In an electrostatic air filter, earthed plates alternate with plates at 4 kV, and droplets settle on them. This is the earthed plate; 60,000 are needed a year.

From the plate's centre, x across and z up, in mm:
- Earthed M4 rods at (−44, −48), (−74, 32), (44, 48) and (74, −32). Spacers 7 across and 9 long clamp the plate there.
- Live M4 rods at (44, −48), (74, 32), (−44, 48) and (−74, −32). Their 7 mm spacers pass through the plate's plane at 4 kV.
- Live plates: 191 × 136, corner radius 12, 0.8 thick, midway between two earthed ones.
- Case: side walls at x = ±100.4. Beside the first earthed plate, a rivet tail 5.2 across stands 1.8 in from each wall at z = 68. Air that slips past beside the plates is not cleaned.
- Free height: z from −74 to 76.
- No edge may spark, or cut the hands that wash the filter.

The 9 mm spacers leave (9 − 0.8) / 2 = 4.1 mm between live and earthed faces, and nothing on this plate may come closer than that to a live part. The four holes for the live rods are therefore 18 mm, which leaves 5.5 mm round each spacer. The clamped holes are 4.2 mm.

The plate is 199 × 140 mm with 14 mm corners. It reaches to 0.9 mm from the case's sides, so hardly any air gets past. It also overlaps the live plate by 4 mm at the sides and 2 mm above and below, so a live edge always faces flat metal. The round corners clear the rivet tails by over 2 mm; square ones would hit them.

Aluminium 5052, 0.8 mm thick, is light and washable. Sixty thousand a year pay for a die that blanks and pierces each plate in one stroke. The edges are then brushed and polished round, because a burr would spark and cut.

The model, in OpenSCAD:

```openscad
// Collector plate, drawn lying flat about its centre: the brief's z is Y here.

$fn = 96;

PLATE_T = 0.8;
ROD_HOLE = 4.2;
ROD_CLEAR = 18;
PLATE_SIZE = [199, 140];
PLATE_R = 14;
RODS = [[44, -48], [74, 32]];  // live rods from a plate's middle, each with one opposite

live = false;

// The x and y of the collector's four live rods, or of its four earthed ones, their mirror image.
function rod_places(live) =
    [for (way = [1, -1], rod = RODS) [way * rod.x * (live ? 1 : -1), way * rod.y]];

module blank() {
    offset(r = PLATE_R)
        square([PLATE_SIZE.x - 2 * PLATE_R, PLATE_SIZE.y - 2 * PLATE_R], center = true);
}

module rod_holes(places, diameter) {
    for (place = places)
        translate(place)
            circle(d = diameter);
}

linear_extrude(height = PLATE_T, center = true)
    difference() {
        blank();
        rod_holes(rod_places(live), ROD_HOLE);
        rod_holes(rod_places(!live), ROD_CLEAR);
    }
```
